- Closes each end of the steel cross beam in a server lifter's base and takes the bolt that holds the leg's post against it.
- Beam: box tube 50 mm deep and 80 mm high, outside corners of 6 mm radius, cut to length to suit this plate. Datum: centre of the tube's end.
- Bolt: M10, along the beam, 7 mm forward of the datum and 4 mm above it. It comes from outside through the post.
- A flat castor arm lies across the tube's top and over this plate, so nothing may stand above the tube. The housing's sheet skirt lies against the front of both, so nothing may stand out there either.
- Load: the front wheel pushes the leg up with as much as 1 kN, about 500 mm in front of the bolt, while a server is slid off over the platform's edge. Two more bolts on top of the post share that moment.
- Two per lifter, 1,000 a year, indoors.

The bolt has to find its thread in this plate, because there is no way to hold a nut inside a closed tube. I make it 10 mm thick in S355, which gives the M10 thread one diameter of length.

The outline repeats the tube's, 50 × 80 mm with 6 mm corners. The weld runs round one even edge, but its bead would stand out and hold off the castor arm and the housing's skirt. So the tube's end must be bevelled 3 mm into its 4 mm wall to take the weld, and the bead ground flush on top and in front. The arm can then lie flat across both.

It is a plain laser-cut blank. The thread is cut after welding, so that heat and spatter cannot spoil it, and is masked when the base is powder coated. The hole sits off centre, 7 mm forward and 4 mm up, where the post's bolt arrives. The plate is the same at both ends of the beam, simply moved across.

The part in OpenSCAD (millimetres):

```openscad
// End plate. The origin is in the middle of its thickness, 5 mm outside the
// tube's end; x runs along the beam, y to the back, z up.

$fn = 96;

FOOT_Z = 75;
LEG = 40;
FRONT_Y = 52;
PLATE_T = 10;
POST_Y = FRONT_Y + LEG / 2;
SIDE_BOLT_Z = 119;
BEAM_H = 80;
BEAM_D = 50;
BEAM_R = 6;
SHEET_T = 2;
BEAM_Y = FRONT_Y + SHEET_T;

module plate() {
    rotate([90, 0, 90])
        linear_extrude(height = PLATE_T, center = true)
            difference() {
                offset(r = BEAM_R)
                    square([BEAM_D - 2 * BEAM_R, BEAM_H - 2 * BEAM_R], center = true);
                translate([POST_Y - BEAM_Y - BEAM_D / 2, SIDE_BOLT_Z - FOOT_Z - BEAM_H / 2])
                    circle(d = 10);
            }
}

plate();
```
